- Three live switch blades must swing as one, driven by two earthed steel forks. This part joins them and insulates each from the rest at 575 V.
- Blades: 76 mm apart, 3 mm thick and 14 mm deep, with square corners. Each has a shoulder 23 mm deep, 19 mm from its pivot, and a 3 mm cross pin whose near side is 25 mm from the pivot.
- Forks: midway between the blades, on the side toward the pivots. Each foot has two 4.2 mm holes, 6 mm above and below the blades' centre line, and reaches at most 11 mm sideways from them.
- Keep 25 mm between fork and blade along the surface.
- With a welded contact each fork pulls with up to about 520 N, mostly toward the pivots, in a line that passes 20 mm above the bar's middle. Only the welded blade resists the twist.
- Room between the crank's legs: 197 mm.
- Arcs are drawn nearby.
- 2,000 a year.

GPO-3 laminate is chosen because the bar must be strong in bending and also insulate close to arcs. A flat bar routed from sheet needs no mould, which suits 2,000 a year.

At 6 mm thick it fills the space between each blade's shoulder and its cross pin, so it is held both ways without a screw. The slots are 3.3 mm wide, 0.15 mm clear on each side of the blade. They are 15.6 mm long for a 14 mm blade, because a router leaves round corners, here 1.3 mm, and the blade's square ones must pass.

From a slot to the nearest fork foot there is 25.3 mm of surface.

The bar is 174 mm long and 26 mm deep, which leaves 5.2 mm above and below each slot. In bending, the middle slot is the weak place. Some 490 N from each fork, midway along a 76 mm span, gives about 3/16 × 490 × 76 / 62 = 110 MPa. The forks also twist the bar. If an outer contact welds, the bar between that blade and the next fork carries the twist of both forks, about 2 × 520 × 20 / (0.285 × 26 × 6²) = 78 MPa in shear. Both stresses are high for a laminate, so the welded-contact case has to be tested, with the middle contact welded and with an outer one.

CAD program (CadQuery, mm):

```python
"""Tie bar. z = 0 is the face on the blades' shoulders, 19 mm from the pivots; z runs away from the pivots."""

import cadquery as cq

RIVET4_HOLE = 4.2
POLE = 76
BLADE = (78, 14, 3)
TIE = (174, 26, 6)
FORK_RIVETS = (-6, 6)

slot = (
    cq.Workplane("XY")
    .box(BLADE[2] + 0.3, BLADE[1] + 1.6, TIE[2], centered=(True, True, False))
    .edges("|Z")
    .fillet(1.3)
)

bar = cq.Workplane("XY").box(*TIE, centered=(True, True, False)).edges("|Z").fillet(1.5)
for x in (-POLE, 0, POLE):
    bar = bar.cut(slot.translate((x, 0, 0)))

bar = (
    bar.faces(">Z")
    .workplane(origin=(0, 0, 0))
    .pushPoints([(side * POLE / 2, v) for side in (-1, 1) for v in FORK_RIVETS])
    .hole(RIVET4_HOLE)
)

result = bar
```
